A thin bar above a helicopter's rotor turns with it at 960 rpm and carries a small wing at each end, whose lift steadies the rotor. The bar is 6 mm steel; measured from the rotor's axis it ends at 360 mm and has an M6 thread from 304 mm outward, on which a 3 mm jam nut must also find room, and the wing may reach out to 500 mm. The wing is feathered by turning the bar, must work equally well both ways up, and flies outdoors; the yearly need is 60.

A symmetric aerofoil works both ways up. At 60 a year a mould isn't worth its cost, so the paddle is printed in PA12 powder. Its low density also keeps down the pull on the thread.

The wing is 128 mm long, from 320 to 448 mm, with a chord of 70 mm. It is 10.4 mm thick, which leaves about 2 mm of nylon on each side of the M6 thread. The bar lies at 28% of the chord, close to where the lift acts, so little torque is needed to feather it. The trailing edge is 1 mm thick, to survive printing and handling.

The paddle weighs about 66 g, so it pulls 0.066 × 0.384 × 100.5² = 260 N. Nylon threads are weak, so the bar screws in 50 mm deep. A 12 mm boss reaches 10 mm inboard to meet the jam nut. The hole is printed at 5 mm and then tapped.

The part in OpenSCAD (millimetres):

```openscad
// Paddle. Screws onto the flybar, against a jam nut. Z runs outward along the bar; z = 0 is the wing's inboard end, 320 from the rotor's axis.

$fn = 96;
eps = 0.01;

CORE = 5;  // core size of the M6 thread
FLYBAR_HALF = 360;
PADDLE_FROM = 320;
PADDLE_TO = 448;
PADDLE_CHORD = 70;

PADDLE_BOSS = 10;
PADDLE_THREAD = FLYBAR_HALF - PADDLE_FROM + PADDLE_BOSS + 3;

ARC_STEPS = 16;


// Centre of the circle through three points.
function arc_centre(a, b, c) =
    let (u = b - a, v = c - a, uu = u * u, vv = v * v)
    a + [v.y * uu - u.y * vv, u.x * vv - v.x * uu] / (2 * cross(u, v));

// Points on the arc from a through b to c, without c itself.
function arc(a, b, c) =
    let (
        centre = arc_centre(a, b, c),
        r = a - centre,
        sweep = 2 * atan2(cross(b - a, c - b), (b - a) * (c - b))
    )
    [for (i = [0 : ARC_STEPS - 1])
        let (w = sweep * i / ARC_STEPS)
        centre + [r.x * cos(w) - r.y * sin(w), r.x * sin(w) + r.y * cos(w)]];

// Half the section's thickness at t along the chord.
function shape(t, thick) =
    5 * thick * (0.2969 * sqrt(t) - 0.126 * t - 0.3516 * pow(t, 2) + 0.2843 * pow(t, 3) - 0.1036 * pow(t, 4)) + 0.5 * t;

// A symmetric section with a blunt trailing edge; the nose points to +X, and the pitch axis is the origin.
module airfoil(chord, thick, axis = 0.28) {
    side = [for (t = [0.008, 0.025, 0.05, 0.1, 0.16, 0.26, 0.4, 0.7, 1])
        [chord * (axis - t), shape(t, thick)]];
    points = [
        for (i = [len(side) - 1 : -1 : 0]) side[i],
        [chord * axis, 0],
        for (p = side) [p.x, -p.y]
    ];
    polygon([
        for (k = [0 : 2 : len(points) - 3]) each arc(points[k], points[k + 1], points[k + 2]),
        points[len(points) - 1]
    ]);
}

module paddle() {
    difference() {
        union() {
            linear_extrude(PADDLE_TO - PADDLE_FROM)
                airfoil(PADDLE_CHORD, 10);
            translate([0, 0, -PADDLE_BOSS])
                cylinder(d = 12, h = 22);
        }
        // printed at core size, then tapped
        translate([0, 0, -PADDLE_BOSS - eps])
            cylinder(d = CORE, h = PADDLE_THREAD + 3 + eps);
    }
}

paddle();
```
